Each leg of our walking robot turns on a vertical pivot tube, 105 mm outside, that stands in front of the body. Please design the piece that ties this tube to the body; two are used per leg, centred 96 mm above and below the tube's middle.

Take the pivot axis as datum, with x pointing away from the body. The body's steel mounting face is at x = −60, 250 mm wide. Behind it, two frame tubes, 40 mm square, push and pull at y = ±100. The leg's bracket sweeps 35° each way round the front, and its inner wall comes to 64 mm from the axis.

A loaded foot puts 30 kN m of tilting into the pivot. Over the 192 mm between the two pieces that is 156 kN, pulling on one and pushing on the other, and it comes and goes at every step. Dusty outdoor use. We need 12 this year.

The piece carries 156 kN in its own plane, from a round tube to a flat face, so a plain plate does the job. I use 20 mm S355, laser-cut and welded.

The nose is the tight spot. A 60 mm radius leaves a ledge of 7.4 mm round the bore for the weld, and still clears the sweeping bracket by 4 mm. The bore is 105.2 mm, so the tube slides in with 0.2 mm to spare. Laser cutting does not surely hold that in 20 mm plate, so the hole is cut to 103 mm and then bored out. One weld run round the tube is 330 mm long and carries about 470 N per mm. As a 7 mm fillet that is 95 MPa, and as the load comes and goes, it would last only some 100,000 loaded steps. So the tube must be welded on both faces of the plate, which gives 48 MPa and over 800,000 steps. This is done before the plate goes on the mounting face, which leaves no room for a torch behind the tube.

From the nose the sides spread to a root 216 mm wide. That takes the force out past the centres of the frame tubes at ±100 mm, instead of bending the mounting face between them. Spread over the whole root, 156 kN on 216 × 20 mm would be only 36 MPa, but the face gives between the tubes, and just 28 mm of root lies over each. Counting those parts alone, it is 139 MPa. With the leg swung 35°, one end takes 91 kN, or 162 MPa. The steel yields at 345 MPa, so the plate itself holds.

The root's weld is the weak spot. On a square edge, 7 mm fillets on both faces would carry 280 MPa over those 28 mm, and crack after some 4,000 loaded steps. So the last 50 mm at each end of the root has a 9 mm bevel at 45° from both faces, and is welded right through. Even then I reckon on some 200,000 fully loaded steps, so the welds must be checked for cracks every 20,000. The edges are broken by 0.3 mm for handling and paint.

The model, in build123d:

```python
"""Mount gusset."""

from math import asin, atan2, cos, degrees, dist, radians, sin
from build123d import *

KING_D = 60
MAIN_D = 50
BOSS_D = {KING_D: 105, MAIN_D: 86}
MOUNT_BACK = 80
MOUNT_T = 20
MOUNT_RAIL = 100
GUSSET_R = 60
EDGE_BREAK = 0.3
BEVEL, BEVEL_L = 9, 50  # at each end of the root, from both faces, for a weld right through; behind the bore there is no room for it


def toward(point, angle, length, left=0):
    """The point so far along a heading, and so far to the left of it."""
    a = radians(angle)
    return (point[0] + length * cos(a) - left * sin(a), point[1] + length * sin(a) + left * cos(a))


def heading(a, b):
    return degrees(atan2(b[1] - a[1], b[0] - a[0]))


def contour(*discs):
    """The face inside a band that runs anticlockwise round discs (x, y, r): r > 0 bulges, r < 0 is hollow, none is a corner."""
    discs = [(*d, 0)[:3] for d in discs]
    pairs = list(zip(discs, discs[1:] + discs[:1]))
    ways = [heading(a, b) + degrees(asin(max(-1, min(1, (a[2] - b[2]) / dist(a[:2], b[:2]))))) for a, b in pairs]
    edges = []
    for k, (a, b) in enumerate(pairs):
        came, goes = ways[k - 1], ways[k]
        if a[2]:
            sweep = (goes - came) % 360 if a[2] > 0 else -((came - goes) % 360)
            edges.append(Edge.make_three_point_arc(*(toward(a, came + f * sweep, 0, -a[2]) for f in (0, 0.5, 1))))
        start, end = toward(a, goes, 0, -a[2]), toward(b, goes, 0, -b[2])
        if dist(start, end) > 0.001:
            edges.append(Edge.make_line(start, end))
    return Face(Wire(edges))


def plate(outline, thickness, holes=(), edge=0, openings=()):
    """A flat plate with holes (x, y, diameter), or blind ones (x, y, diameter, depth). The edges of its outline and of its round openings may be broken."""
    with BuildPart() as flat:
        extrude(outline, amount=thickness, dir=(0, 0, 1))
        for x, y, diameter in openings:
            with Locations((x, y, thickness)):
                Hole(diameter / 2)
        if edge:
            chamfer(flat.edges().filter_by(Plane.XY), edge)
        for x, y, diameter, *depth in holes:
            with Locations((x, y, thickness)):
                Hole(diameter / 2, *depth)
    return flat.part


back = MOUNT_T - MOUNT_BACK

with BuildPart() as gusset:
    add(plate(contour((0, 0, GUSSET_R), (back + 8, MOUNT_RAIL + 8), (back, MOUNT_RAIL + 8), (back, -MOUNT_RAIL - 8), (back + 8, -MOUNT_RAIL - 8)), MOUNT_T, [(0, 0, BOSS_D[KING_D] + 0.2)], EDGE_BREAK))
    for face, inward in ((0, 1), (MOUNT_T, -1)):  # each wedge stands 1 mm out of the plate, to cut cleanly
        wedge = contour((back - 1, face - inward), (back + BEVEL + 1, face - inward), (back - 1, face + inward * (BEVEL + 1)))
        for side in (1, -1):
            extrude(Plane.XZ.offset(-side * (MOUNT_RAIL + 8 - BEVEL_L)) * wedge, amount=2 * BEVEL_L, dir=(0, side, 0), mode=Mode.SUBTRACT)

result = gusset.part
```
